The roof of a racing quadcopter ties together four posts, 4.5 mm across and threaded M3, at (22.5, ±11) and (-26, ±11) mm from the craft's centre, x forward. A video transmitter of 15 by 13 mm is taped beneath it, and a printed fin is screwed down on it through the front posts. Between those posts a camera hood rises through the plate's level, its back reaching x = 25 on the centreline. At the rear an antenna, lightly pressed into a printed holder, leans away from the craft; the upper edge of its foot stands at x = -28.7, level with the plate, and must be kept from sliding forward. The craft sometimes lands on this side. Yearly need: 200.

I rout this from 2 mm phenolic laminate, the outline and all openings from one face. It does not block the radio signal as a metal roof would.

The posts give a shape about 55 mm long and 28 mm wide, with 3.2 mm from each post's axis to the edge. Between the front posts the edge is drawn back to x = 22.2, clear of the camera hood. Between the rear posts it stops at x = -28.6. That puts it 0.1 mm from the antenna's foot, so the plate itself is the latch; with it off, the holder can be drawn up off the rear posts and the antenna pushed out of it.

The fin's push goes into the front posts through its own screws, so the plate between the posts carries little. Its sides draw in to a gentle waist 25.6 mm wide, which still covers the transmitter. The four screw holes are 3.2 mm, chamfered on top. The middle is pierced with round holes, a cross and four short slots.

The part in CadQuery (millimetres):

```python
"""Top plate."""

import cadquery as cq

M3_CLEAR = 3.2
LEAD_IN = 0.3
PLATE_T = 2
STACK = 20  # spacing, both ways, of four small holes about the plate's middle
FRONT_POST_X, REAR_POST_X, POST_Y = 22.5, -26, 11
POST_EAR = 3.2  # plate round each standoff
TOP_X = (FRONT_POST_X + REAR_POST_X) / 2
TOP_WAIST, TOP_NOSE, TOP_TAIL = 12.3, 20.6, -28.6
TOP_PORT_D, TOP_PORT_X, TOP_HOLE_D, TOP_HOLE_X = 5, 8.5, 2, 17
TOP_CROSS_R, TOP_CROSS_L, TOP_SLOT_W = 2.7, 3.2, 1.1
TOP_SLOT_X, TOP_SLOT_Y, TOP_SLOT_L, TOP_SLOT_ANGLE = 19, 8.3, 3.4, 25
POSTS = [(x, side * POST_Y) for x in (FRONT_POST_X, REAR_POST_X) for side in (-1, 1)]


def rounded(corners):
    """A polygon of (x, y, radius) corners."""
    points = [corner[:2] for corner in corners]
    outline = cq.Sketch().polygon([*points, points[0]])
    for x, y, radius in corners:
        if radius:
            outline = outline.reset().vertices(cq.selectors.NearestToPointSelector((x, y, 0))).fillet(radius)
    return outline.reset()


def both_sides(half):
    return half + [(x, -y, radius) for x, y, radius in reversed(half) if y]


def top_nose():
    """The front edge of top plate and fin, drawn back round the lens."""
    front = FRONT_POST_X + POST_EAR
    return [(TOP_NOSE, 0, 8), (front, POST_Y - POST_EAR, 3), (front, POST_Y + POST_EAR, 3)]


rear = REAR_POST_X - POST_EAR
tail = [(rear, POST_Y + POST_EAR, 3), (rear, POST_Y - POST_EAR, 3), (TOP_TAIL, POST_Y / 2, 3)]
plate = (
    cq.Workplane("XY")
    .placeSketch(rounded(both_sides([*top_nose(), (TOP_X, TOP_WAIST, 200), *tail])))
    .extrude(PLATE_T)
    .faces(">Z")
    .workplane(origin=(0, 0, 0))
    .pushPoints(POSTS)
    .cskHole(M3_CLEAR, M3_CLEAR + 2 * LEAD_IN, 90)
)
plate = (
    plate.faces(">Z")
    .workplane(origin=(TOP_X, 0, 0))
    .pushPoints([(-TOP_PORT_X, 0), (TOP_PORT_X, 0)])
    .hole(TOP_PORT_D)
    .pushPoints([(-TOP_HOLE_X, 0), (TOP_HOLE_X, 0)])
    .hole(TOP_HOLE_D)
    .rarray(STACK, STACK, 2, 2)
    .hole(TOP_HOLE_D)
    .polarArray(TOP_CROSS_R, 45, 360, 4)
    .slot2D(TOP_CROSS_L, TOP_SLOT_W)
    .cutThruAll()
)
for side in (-1, 1):
    plate = (
        plate.faces(">Z")
        .workplane(origin=(TOP_X, 0, 0))
        .pushPoints([(TOP_SLOT_X, side * TOP_SLOT_Y), (-TOP_SLOT_X, -side * TOP_SLOT_Y)])
        .slot2D(TOP_SLOT_L, TOP_SLOT_W, side * TOP_SLOT_ANGLE)
        .cutThruAll()
    )

result = plate
```
